I need a beam to hold up the seam between two roof panels of an engine enclosure. We use 8 a year.

It spans from the front wall to the rear wall, 1,684 mm between their inner faces, and is welded to the panels above, which are 8 mm sheet and meet over its middle. It may hang down at most 100 mm, because hoses run underneath, and an oil cooler stands 80 mm to one side of the seam.

Two men may stand on the seam at mid-span, 2 kN together. The enclosure is painted after welding, and the air inside it gets hot when the engine works.

A square hollow section suits this best: it gives both panels a flat top to be welded to, and it doesn't twist when a man steps beside the seam. I take 60 x 60 x 5 in S355, sawn to 1,684 so that it just fits between the walls. Each panel gets 30 mm of it, it hangs down 60, and it leaves 50 mm to the cooler.

Two kilonewtons at mid-span bend it by 2 x 1.684 / 4 = 0.84 kNm. That is about 50 MPa, with a sag under 2 mm, even without help from the panels.

The ends close against the walls, so the air inside would be trapped. An 8 mm hole through both sides at the middle lets it out during welding and when the beam warms up. It sits at mid-height, where bending stress is lowest.

CAD program (build123d, mm):

```python
"""Roof bow."""

import functools
from build123d import *

REAR_L = 1700
SKIN_T = 8
BOW = 60
BOW_WALL = 5


def piece(build):
    """Builds a piece once, and gives it its name."""
    @functools.cache
    @functools.wraps(build)
    def once():
        part = build()
        part.label = build.__name__.removeprefix("make_").replace("_", " ").capitalize()
        return part
    return once


def holes(points, d, plane=Plane.XY, depth=None):
    """Holes square to a plane: through everything, or so deep under it."""
    with Locations(plane), Locations(*points):
        Hole(d / 2, depth)


def box_section(w, h, wall):
    RectangleRounded(w, h, 2 * wall)
    RectangleRounded(w - 2 * wall, h - 2 * wall, wall, mode=Mode.SUBTRACT)


MIDDLE = [(0, 0)]


@piece
def make_roof_bow():
    with BuildPart() as part:
        with BuildSketch():
            box_section(BOW, BOW, BOW_WALL)
        extrude(amount=REAR_L / 2 - SKIN_T, both=True)
        holes(MIDDLE, 8, Plane.YZ)  # vent
    return part.part


result = make_roof_bow()
```
